A robot floor track stands on a welded riser frame in two 5 m sections. This part is the long bottom member on each side of a section.

- It fits between an end plate and a joint flange, 4,970 mm apart.
- From its end-plate end, foot plates lie under it at 135, 1,350, 2,250, 3,110, 3,960 and 4,840 mm.
- Posts, 100 mm across the track and 60 along it, stand on it at 30, 1,350, 2,250, 3,110, 3,960 and 4,940 mm. Cross members 60 mm square meet its inner side at the same places.
- Two 60 mm square diagonals land on top at about 590 and 4,380 mm.
- A post can press down with 112 kN when the robot stops hard.
- All joints are permanent, and its ends are closed by the plates.
- 240 a year.

The load comes down through the posts, and at the four inner ones a foot lies directly beneath. There the member is squeezed more than bent. I use S235 hollow section, 100 × 60 × 8, laid flat and sawn square to 4,970.

The 100 width matches the posts, so their side walls stand over the chord's side walls and the top face isn't pushed in. Taking only the 60 mm under a post, two 8 mm walls give 960 mm², and 112 kN makes 117 MPa, half of S235's yield. The 60 height equals the cross members, so their tops and undersides lie level.

Welding the end plates closes the tube. A 5 mm vent in one side wall, 1,988 from the end, lets the hot air out. Nothing else is cut: every neighbour is located in the welding jig and needs no hole here.

CAD program (CadQuery, mm):

```python
"""Chord."""

import cadquery as cq

LENGTH = 10000
SECTION = LENGTH // 2  # two bolted sections
CHORD = (100, 60, 8, 12)  # w, h, wall, r
VENT_D = 5  # in each tube that welding closes
FACE_T = 10
JOINT_T = 20
CHORD_L = SECTION - FACE_T - JOINT_T

w, h, wall, r = CHORD
length = CHORD_L
vent_place = (round(0.4 * length), w / 2, 0)

bore = (
    cq.Workplane("YZ")
    .rect(w - 2 * wall, h - 2 * wall)
    .extrude(length)
    .edges("|X")
    .fillet(r - wall)
)
vent = cq.Workplane("XZ", origin=vent_place).circle(VENT_D / 2).extrude(wall)

piece = (
    cq.Workplane("YZ")
    .rect(w, h)
    .extrude(length)
    .edges("|X")
    .fillet(r)
    .cut(bore)
    .cut(vent)
)

result = piece
```
